This block closes the front end of a linear stage's body and carries the free end of its drive screw. Measure x outward from the joint, y from the middle, z from the machine bed.

- Body: 140 wide, 44 high. M5 threads at y ±60, z 8 and 36; 5 mm dowels at y ±60, z 22, standing out 6.
- Screw: axis at z 31. Its bearing, 17 outside, lies at x 2 to 8 and must float lengthwise. The shaft ends at x 10.5.
- Sealing band: 100 wide, lying at z 43.6. Its clamp covers x 2 to 36, with M3 screws at x 28.5, y ±40.
- Two buffer posts: hexagon 8, M5 x 8 studs, seated at x 3, y ±30.5, z 35.5. Each pushes up to 2.5 kN.
- M3 square nuts must still enter the body's side slots (z 20, 6.2 high, 4 deep).

Dry, dusty air; 500 a year.

The block has to place a bearing true to the body and take 5 kN from the buffers. I mill it from 6061-T6 in three set-ups and anodise it.

It is 36 mm long, enough for the clamp. The bearing gets a 17 H7 bore 13 deep, which leaves 2.5 mm beyond the shaft's end, and no shoulder holds it. One dowel enters a round hole and the other a slot 7 long across the body, so an error in their spacing cannot jam the joint. The underside stands 0.5 mm clear of the bed, so only the body's feet locate the stage.

Each post bears on about 35 mm² around its stud: 2,500 / 35 is 71 MPa, well under the alloy's yield. Counterbores 6 deep sink the M5 heads. A step 101 wide and 0.4 deep seats the band, and pockets 7.5 long in the flanks let the square nuts in.

CAD program (CadQuery, mm):

```python
"""Front block. Here x runs from its outer face to the joint, which lies at x = 36: the brief's x is 36 less this one."""

import math
import cadquery as cq

SIDES = (-1, 1)
PITCH = {3: 0.5, 4: 0.7, 5: 0.8, 6: 1}  # ISO coarse threads
CLEAR = {3: 3.4, 4: 4.5, 5: 5.5, 6: 6.6}  # ISO 273 clearance holes
COUNTERBORE = {4: 8, 5: 9.5}
POINT = 140  # drill point, degrees
LEAD_IN = 0.5  # chamfer on bores and dowel holes
DOWEL_D = 5
DOWEL_DEEP = 7
DOWEL_SLOT = 7  # of a pair, one dowel locates in a hole and the other only clocks, in a slot that points at the first
WIDTH = 140
BODY_H = 44
FRONT_L = 36
BASE_L = 690
BASE_X = FRONT_L
REAR_X = BASE_X + BASE_L
TOP_R, FOOT_R = 4, 1.5  # long edges
BLOCK_LIFT = 0.5  # the end blocks stand clear of the mounting face
AXIS_Z = 31  # screw and motor
STROKE = 500
OVERRUN = 2
MID_X = BASE_X + BASE_L / 2
CARRIAGE_X = MID_X + 210
STEP_W, STEP_DEEP = 101, 0.4  # the band's seat
BAND_Z = BODY_H - STEP_DEEP
FRONT_CLAMP_L = 34
STROKE_X = (FRONT_CLAMP_L + REAR_X) / 2  # the stroke is centred between the clamps
TRAVEL = [STROKE_X - CARRIAGE_X + s * (STROKE / 2 + OVERRUN) for s in SIDES]
CLAMP_SCREW_Y = 40
FRONT_CLAMP_SCREW_X = 7.5
CLAMP_TAP = 7.5
SLOT_Z = 20
SLOT_DEEP = 4
SLOT_H = 6.2
NUT_POCKET_L = 7.5  # where the M3 square nuts go into the body's side slots
END_Y = 60
END_ZS = (8, 36)
END_GRIP = 30
END_SCREWS = [(s * END_Y, z) for s in SIDES for z in END_ZS]
END_DOWELS = [(s * END_Y, sum(END_ZS) / 2) for s in SIDES]  # the body's guide is ground true to the holes that hold these dowels, and to its feet
SLIDE_L = 100
FAR_D = 17
FAR_BORE_L = 13
POST_M = 5
POST_L = 15
POST_TAP = 9.5
POST_SEAT_D = 10
BUFFER_L = 30
BUFFERS = [(s * 30.5, 35.5) for s in SIDES]
POST_XS = [CARRIAGE_X + end + s * (SLIDE_L / 2 + BUFFER_L + POST_L) for s, end in zip(SIDES, TRAVEL)]
FRONT_SINK = BASE_X - POST_XS[0]


def turned(*outline):
    """A solid of revolution about z through the points (diameter, z)."""
    return (
        cq.Workplane("XZ")
        .polyline([(d / 2, z) for d, z in outline])
        .close()
        .revolve(360, (0, 0, 0), (0, 1, 0))
        .val()
    )


def point_length(d):
    return d / 2 / math.tan(math.radians(POINT / 2))


def core_depth(m, depth):
    return depth + 3 * PITCH[m]


def tapped(m, depth):
    core, deep = m - PITCH[m], core_depth(m, depth)
    return turned((0, 0), (m, 0), (m, -depth), (core, -depth), (core, -deep), (0, -deep - point_length(core)))


def reamed(d, depth):
    core, deep = d - 0.2, depth + 1
    return turned((0, 0), (d + 2 * LEAD_IN, 0), (d, -LEAD_IN), (d, -depth), (core, -depth), (core, -deep), (0, -deep - point_length(core)))


def bored(d, depth, edge=LEAD_IN):
    return turned((0, 0), (d + 2 * edge, 0), (d, -edge), (d, -depth), (0, -depth))


def sink(body, plane, points, cutter):
    """Cut the cutter into the body at points of a workplane."""
    return body.copyWorkplane(plane).pushPoints(points).cutEach(lambda loc: cutter.moved(loc), True)


joint = cq.Workplane("YZ", origin=(FRONT_L, 0, 0))

block = (
    cq.Workplane("YZ")
    .center(0, (BLOCK_LIFT + BODY_H) / 2)
    .rect(WIDTH, BODY_H - BLOCK_LIFT)
    .extrude(FRONT_L)
    .edges("|X and >Z")
    .fillet(TOP_R)
    .edges("|X and <Z")
    .fillet(FOOT_R)
)
block = block.cut(
    cq.Workplane("XY", origin=(0, 0, BAND_Z)).box(FRONT_L, STEP_W, STEP_DEEP, centered=(False, True, False))
)

# The features where the block meets the base
nut_pockets = (
    cq.Workplane("YZ", origin=(FRONT_L - NUT_POCKET_L, 0, 0))
    .pushPoints([(s * WIDTH / 2, SLOT_Z) for s in SIDES])
    .rect(2 * SLOT_DEEP, SLOT_H)
    .extrude(NUT_POCKET_L)
    .edges("|X")
    .fillet(1.5)
)
block = block.cut(nut_pockets)

# seats of the buffers' posts
block = block.copyWorkplane(joint).pushPoints(BUFFERS).circle(POST_SEAT_D / 2).cutBlind(-FRONT_SINK)
block = sink(block, cq.Workplane("YZ", origin=(FRONT_L - FRONT_SINK, 0, 0)), BUFFERS, tapped(POST_M, POST_TAP))

# The hole and the slot that go over two dowels which stand apart along y
slot_y, slot_z = END_DOWELS[1]
block = (
    block.copyWorkplane(joint)
    .pushPoints([(slot_y, slot_z)])
    .slot2D(DOWEL_SLOT, DOWEL_D)
    .cutBlind(-DOWEL_DEEP)
    .edges(
        cq.selectors.BoxSelector(
            (FRONT_L - 0.1, slot_y - DOWEL_SLOT / 2 - 0.1, slot_z - DOWEL_D / 2 - 0.1),
            (FRONT_L + 0.1, slot_y + DOWEL_SLOT / 2 + 0.1, slot_z + DOWEL_D / 2 + 0.1),
        )
    )
    .chamfer(LEAD_IN)
)
block = sink(block, joint, [END_DOWELS[0]], reamed(DOWEL_D, DOWEL_DEEP))

# H7: the far bearing floats here
block = sink(block, joint, [(0, AXIS_Z)], bored(FAR_D, FAR_BORE_L))

block = (
    block.copyWorkplane(cq.Workplane("ZY"))
    .pushPoints([(z, y) for y, z in END_SCREWS])
    .cboreHole(CLEAR[5], COUNTERBORE[5], FRONT_L - END_GRIP)
)
block = sink(
    block,
    cq.Workplane("XY", origin=(0, 0, BAND_Z)),
    [(FRONT_CLAMP_SCREW_X, s * CLAMP_SCREW_Y) for s in SIDES],
    tapped(3, CLAMP_TAP),
)

result = block
```
